- This piece closes the underside of a folding rotor arm and stands the aircraft on the floor, 34.2 mm below.
- Datum: hinge axis at x = y = 0, x along the arm, z = 0 on the arm's underside, z up.
- Wire channel: y = -1.2 to 2.2 from x = 7.2 to 15, then 8 mm wide about y = 2.8. From x = 17 its mouth is 9 mm wide and 1 mm deep.
- Motor cup: bore 17.8 at (84.7, 2.8); its floor spans z = 2.6 to 3.7. The motor on it has three M1.6 threads, 2 mm deep, on a 12 mm circle at 30°, 150° and 270°.
- Bosses with 1.1 mm pilot holes end at z = 1, at (22, 3.6) and (56, 3.6).
- Folded, the arm passes over the body: near the motor, nothing below z = 0 where y < 3.5, and nothing below z = -1 where y < 5.
- Landing: 5 N sideways at the floor.
- Dry use; 200,000 a year.

Cover, foot and motor clamp all sit on the same side of the arm, so one ABS moulding, painted to match, does all three jobs.

The plate is 1 mm thick and fills the step in the channel's mouth with 0.05 mm a side. Cemented there, it turns the open arm into a closed tube, which resists twist far better. Two countersunk holes meet the arm's bosses.

Under the motor, three bosses rise to the cup's floor. Screw heads sit in wells from below, with 1 mm of plastic under them, so an M1.6 x 4 screw enters the motor by 1.9 mm.

The foot stands at the outer side, clear of the body when folded. It tapers from 8 x 5.4 to 5 x 3.2 mm. The upper 60% is hollow with 1.2 mm walls, which limits sink. At its top, 5 N × 34.2 mm on about 25 mm³ gives 7 MPa. The solid lower end is up to 4 mm thick and may still show sink.

The model, in FreeCAD:

```python
"""Front right cover."""

import math
import FreeCAD as App
import Part
from FreeCAD import Vector

WALL = 1.2
DRAFT = math.tan(math.radians(0.6))
PLAY = 0.1
GATE_ROOM = 0.5  # kept free for the vestige of a gate
COVER_SCREW = (1.4, 4)
SMALL_CLEAR = 1.6
FRONT_ARM_Z = 34.2
ARM_LENGTH, ARM_OFFSET, ARM_WIDTH, ARM_WALL, CUP_WALL = 84.7, 2.8, 11, 1.5, 1.1
ARM_OUTER, ARM_INNER = ARM_OFFSET + ARM_WIDTH / 2, ARM_OFFSET - ARM_WIDTH / 2
CUP_D = 20
CUP_FLOOR_Z = 2.6
CUP_BORE = CUP_D - 2 * CUP_WALL
COVER_T = 1.0
CHANNEL_X = 7.2
COVER_SCREWS = [(22, 3.6), (56, 3.6)]
REBATE_X, REBATE_W = 17, 0.5  # the cover is cemented in a rebate of both walls, which closes the arm's section against twist
STOP_END_X = 15
NECK_Y = 2.2
MOTOR_CLOCK, MOTOR_SEAT_Z, MOTOR_WELL, MOTOR_BOSS = 30, 1.6, 3.5, 5.4
FOOT_TOP, FOOT_TIP, FOOT_OFFSET, FOOT_PAD = (8, 5.4), (5, 3.2), (5.4, 6.1), 0.6
COVER_GATE_X = ARM_LENGTH + CUP_BORE / 2 - PLAY - GATE_ROOM  # the flat on the cover's rim, on which it is gated
MOTOR_PCD = 12
MOTOR_THREAD = 1.6


def oblong(x, y, width, length, r=0):
    return [(x + i * width / 2, y + j * length / 2, r) for i, j in ((1, -1), (1, 1), (-1, 1), (-1, -1))]


def polar(radius, angle):
    return radius * math.cos(math.radians(angle)), radius * math.sin(math.radians(angle))


def outline(corners, inset=0.0, z=0.0):
    """The wire through counter-clockwise corners (x, y, radius) at height z, drawn in by inset all round."""
    points = [Vector(x, y, z) for x, y, _ in corners]
    bends = []
    for k, (point, (_, _, radius)) in enumerate(zip(points, corners)):
        come = (point - points[k - 1]).normalize()
        go = (points[(k + 1) % len(points)] - point).normalize()
        turn = math.atan2(come.cross(go).z, come.dot(go))
        left = Vector(0, 0, 1).cross(come + go).normalize()
        corner = point + left * (inset / math.cos(turn / 2))
        radius = radius and max(radius - inset * math.copysign(1, turn), 0.2)
        reach, rise = radius * abs(math.tan(turn / 2)), radius * (1 / math.cos(turn / 2) - 1)
        bends.append((corner - come * reach, corner + left * math.copysign(rise, turn), corner + go * reach))
    edges = []
    for (start, middle, end), following in zip(bends, bends[1:] + bends[:1]):
        if (end - start).Length > 1e-6:
            edges.append(Part.Arc(start, middle, end).toShape())
        if (following[0] - end).Length > 1e-6:
            edges.append(Part.LineSegment(end, following[0]).toShape())
    return Part.Wire(edges)


def Drafted(corners, *levels):
    """A plan carried up through levels (z, inset); a level may bring a plan of its own as its third item."""
    wires = [outline(own[0] if own else corners, inset, z) for z, inset, *own in levels]
    return Part.makeLoft(wires, True, True)


def Rib(corners, root, tip):
    """A rib, or the steel of a pocket: the plan holds at its tip, and it widens toward its root."""
    return Drafted(corners, (root, -DRAFT * abs(tip - root)), (tip, 0))


def Boss(x, y, d, root, tip):
    """A boss, or the core pin of a bore: the diameter holds at its tip, and it widens toward its root."""
    return Part.makeCone(d / 2 + DRAFT * (tip - root), d / 2, tip - root, Vector(x, y, root))


CHANNEL = [(CHANNEL_X, ARM_INNER + ARM_WALL, 0), (ARM_LENGTH, ARM_INNER + ARM_WALL, 0), (ARM_LENGTH, ARM_OUTER - ARM_WALL, 0),
           (STOP_END_X, ARM_OUTER - ARM_WALL, 1), (STOP_END_X, NECK_Y, 1), (CHANNEL_X, NECK_Y, 0)]
REBATE = oblong((REBATE_X + ARM_LENGTH) / 2, ARM_OFFSET, ARM_LENGTH - REBATE_X, ARM_WIDTH - 2 * (ARM_WALL - REBATE_W))
MOTOR_HOLES = [polar(MOTOR_PCD / 2, angle + MOTOR_CLOCK) for angle in (0, 120, 240)]
MOTOR_SCREWS = [(ARM_LENGTH + x, ARM_OFFSET + y) for x, y in MOTOR_HOLES]


def foot_plan(share):
    """The foot's section, from its top (0) to its tip (1)."""
    length, width = [a + (b - a) * share for a, b in zip(FOOT_TOP, FOOT_TIP)]
    offset = FOOT_OFFSET[0] + (FOOT_OFFSET[1] - FOOT_OFFSET[0]) * share
    return oblong(ARM_LENGTH, ARM_OFFSET + offset, length, width, 0.45 * width)


def arm_cover(height):
    """Shuts the wire channel and the cup, and carries a hollow foot down to the floor; the motor's screws clamp it to the cup."""
    hollow = 0.6
    up = Vector(0, 0, COVER_T)
    channel = Part.Face(outline(CHANNEL, PLAY)).extrude(up)
    rebate = Part.Face(outline(REBATE, PLAY / 2)).extrude(up)
    disc = Part.makeCylinder(CUP_BORE / 2 - PLAY, COVER_T, Vector(ARM_LENGTH, ARM_OFFSET, 0))
    cover = channel.multiFuse([rebate, disc]).removeSplitter()

    pad = Part.makeCone((CUP_BORE - 0.7) / 2, CUP_BORE / 2 - PLAY, FOOT_PAD, Vector(ARM_LENGTH, ARM_OFFSET, -FOOT_PAD))
    pad = pad.common(Drafted(oblong(ARM_LENGTH, ARM_OFFSET + CUP_D / 2, CUP_D, CUP_D - 2), (-FOOT_PAD, FOOT_PAD), (0, 0)))
    cover = cover.fuse(pad).removeSplitter()
    cover = cover.cut(Rib(oblong(COVER_GATE_X + 1, ARM_OFFSET, 2, CUP_D), -FOOT_PAD, COVER_T))

    # Foot with its collar, and the three bosses, which all bear on the cup's floor
    foot = Drafted(foot_plan(1), (-height, 0.6), (0.6 - height, 0), (0, 0, foot_plan(0)), (CUP_FLOOR_Z, 0.05, foot_plan(0)))
    rib = Rib(oblong(ARM_LENGTH, ARM_OFFSET - 0.5, WALL, 8), COVER_T - 0.5, CUP_FLOOR_Z)
    bosses = [Boss(x, y, MOTOR_BOSS, COVER_T - 0.5, CUP_FLOOR_Z) for x, y in MOTOR_SCREWS]
    for solid in [foot, rib] + bosses:
        cover = cover.fuse(solid).removeSplitter()

    for x, y in MOTOR_SCREWS:
        cover = cover.cut(Boss(x, y, MOTOR_WELL, -FOOT_PAD - 0.1, MOTOR_SEAT_Z))
        cover = cover.cut(Part.makeCylinder(MOTOR_THREAD / 2 + PLAY, CUP_FLOOR_Z - MOTOR_SEAT_Z, Vector(x, y, MOTOR_SEAT_Z)))
    cover = cover.cut(Drafted(foot_plan(hollow), (-hollow * height, WALL), (0, WALL, foot_plan(0)), (CUP_FLOOR_Z + 0.1, WALL - 0.05, foot_plan(0))))
    for x, y in COVER_SCREWS:
        clear = (SMALL_CLEAR - PLAY) / 2
        cover = cover.cut(Part.makeCone(COVER_SCREW[0] + 0.05, clear, 0.7, Vector(x, y, -0.1)))
        cover = cover.cut(Part.makeCylinder(clear, COVER_T - 0.5, Vector(x, y, 0.6)))
    return cover.removeSplitter()


result = arm_cover(FRONT_ARM_Z)
Part.show(result)
```
